An oil tank hangs along the side of a machine's beam and must hold at least 22 L of hydraulic oil. This part forms its floor and outer side. Take the beam's side, the tank's front end and the underside of the tank's top plate as datums: the top plate is 172 mm wide and 660 mm long, a flat 3 mm wall stands on the floor and closes the beam side, and 6 mm end plates fit inside the ends. Nothing may hang lower than 260 mm below the top plate, apart from a drain boss of 35 mm diameter with an M22 thread, centred 86 mm from the beam and 50 mm from the front. The tank lives outdoors, and 400 are made a year.

Floor and side could be two plates, but then a second long weld would run along the floor, besides the one at the beam side. I bend them from one sheet of 3 mm S235 instead. The inside radius is 3 mm, equal to the thickness.

The floor is 172 mm wide, to match the top plate, and the side is 237 mm high. Inside, that gives 166 × 234 × 648 mm, or 25 L, and it stays 23 mm above the lowest allowed point.

The sheet is laser cut with its one hole, 24 mm across, under the drain boss. The boss overlaps its rim by 5.5 mm all round, and the hole is wider than the M22 thread, so the oil drains freely. The hole's centre is 86 mm from the bent-up side, so bending does not distort it. The welded tank is powder coated outside.

CAD program (OpenSCAD, mm):

```openscad
// Tank shell, placed as on the machine.
//
// The beam's side is at x = 60, the tank's front end at y = 1430
// and the underside of the top plate at z = 412; z points up.

$fn = 96;

PLATE = 6;
BED = 430;
TOP_T = 12;
BOTTOM_X = 60;
TANK_X1 = 232;
TANK_Y0 = 1430;
TANK_Y1 = 2090;
TANK_Z0 = 175;
DRAIN_AT = [146, 1480];
PORT_HOLE = 24;
WEB_Z1 = BED - TOP_T;

SHEET = 3;
BEND_R = 3;  // inside radius
OUTER_R = BEND_R + SHEET;

// Points of an arc about c, from angle a0 to a1
function arc(c, r, a0, a1, n = $fn / 4) =
    [for (i = [0 : n]) let (a = a0 + (a1 - a0) * i / n) c + r * [cos(a), sin(a)]];

// The section of bent sheet, x across and z up
module section() {
    bend = [TANK_X1 - OUTER_R, TANK_Z0 + OUTER_R];
    polygon(concat(
        [[BOTTOM_X, TANK_Z0]],
        arc(bend, OUTER_R, -90, 0),
        [[TANK_X1, WEB_Z1 - PLATE], [TANK_X1 - SHEET, WEB_Z1 - PLATE]],
        arc(bend, BEND_R, 0, -90),
        [[BOTTOM_X, TANK_Z0 + SHEET]]
    ));
}

// The section of bent sheet, extruded along the tank
module shell() {
    translate([0, TANK_Y1, 0])
        rotate([90, 0, 0])
            linear_extrude(TANK_Y1 - TANK_Y0)
                section();
}

module drain() {
    translate(DRAIN_AT)
        cylinder(d = PORT_HOLE, h = BED);
}

difference() {
    shell();
    drain();
}
```
